The belt of our offcut conveyor slides on pans of 1.2 mm stainless sheet, 500 mm wide, with edges folded down at least 32 mm from the top. Such thin sheet would sag in the middle. Design a stiffener that runs across underneath.

Three go under the level pan and one under the inclined pan, so 600 a year. The pan is flat underneath, and 497.6 mm wide between its side flanges, with a 1.2 mm radius in the corners. The stiffener must stay above the flanges' lower edges, because the belt returns below. The belt slides on the top face, so no screw head or hole may show there.

Take the worst case as the whole 10 kg belt load, 98 N, on the middle of one stiffener, with the pan's sides 500 mm apart as supports. Indoors, dry, with paper dust.

A plain folded angle is enough. The 20 mm flange lies against the pan and gives room for spot welds, which leave the sliding face free of screws and holes. The 25 mm web provides the stiffness. Both are 1.5 mm stainless 304, the pan's own metal, so they weld readily.

With 98 N in the middle of 500 mm the moment is 98 × 500 / 4 = 12.3 N·m. The angle alone has a section modulus of about 240 mm³, so it sees about 51 MPa and bends by 0.3 mm. The sheet above it helps further.

Counted from the pan's top, the web ends 26.2 mm down, inside the 32 mm flanges and clear of the returning belt. The length of 480 mm leaves about 9 mm at each end, so the rib drops in without touching the pan's bends. It has no holes, and is laser-cut with a single fold.

The model, in build123d:

```python
"""Bed rib. Spot-welded under a pan, so that the pan stays flat under the load. z = 0 is the pan's underside, 1.2 below its top."""

from math import cos, radians, sin, tan
from build123d import *

CLEAR = {3: 3.4, 4: 4.5, 5: 5.5, 6: 6.6, 8: 9}
SHEET = 1.5  # the rib's sheet; its inside bend radius is one thickness
RIB_L = 480
RIB_W = 20
RIB_H = 25


def setback(angle, t=SHEET, r=SHEET):
    """From the outside corner of a fold to where its radius starts."""
    return (r + t) * tan(radians(angle / 2))


def wall_face(y, z, heading):
    """The outside face of a flange that runs along x and starts at the corner y, z."""
    return Plane((0, y, z), (1, 0, 0), (0, -sin(radians(heading)), cos(radians(heading))))


def flange(face, outline, t=SHEET):
    with BuildSketch(face) as blank:
        Polygon(*outline, align=None)
    extrude(blank.sketch, t, dir=face.z_dir)


def fold(face, at, ends, angle, t=SHEET, r=SHEET):
    """The bend that carries on from a flange's edge."""
    edge = Plane(face.from_local_coords((sum(ends) / 2, at, t / 2)), face.x_dir, face.y_dir)
    with BuildSketch(edge) as section:
        Rectangle(ends[1] - ends[0], t)
    revolve(section.sketch, Axis(face.from_local_coords((0, at, r + t)), face.x_dir), angle)


def drill(face, points, d, depth=SHEET):
    """Holes from a plane along its normal, or against it if the depth is negative."""
    with BuildSketch(face) as holes:
        with Locations(*points):
            Circle(d / 2)
    extrude(holes.sketch, depth, dir=face.z_dir, mode=Mode.SUBTRACT)


def folded_angle(length, width, height, t, holes=()):
    """An angle along x, with its outside corner on that axis: the top runs toward -y, and the web hangs down."""
    back, half = setback(90, t, t), length / 2
    top, web = wall_face(0, 0, 180), wall_face(0, 0, 90)
    flange(web, [(-half, -height), (half, -height), (half, -back), (-half, -back)], t)
    fold(web, -back, (-half, half), 90, t, t)
    flange(top, [(-half, back), (half, back), (half, width), (-half, width)], t)
    if holes:
        drill(web, holes, CLEAR[5], t)


with BuildPart() as rib:
    folded_angle(RIB_L, RIB_W, RIB_H, SHEET)

result = rib.part
```
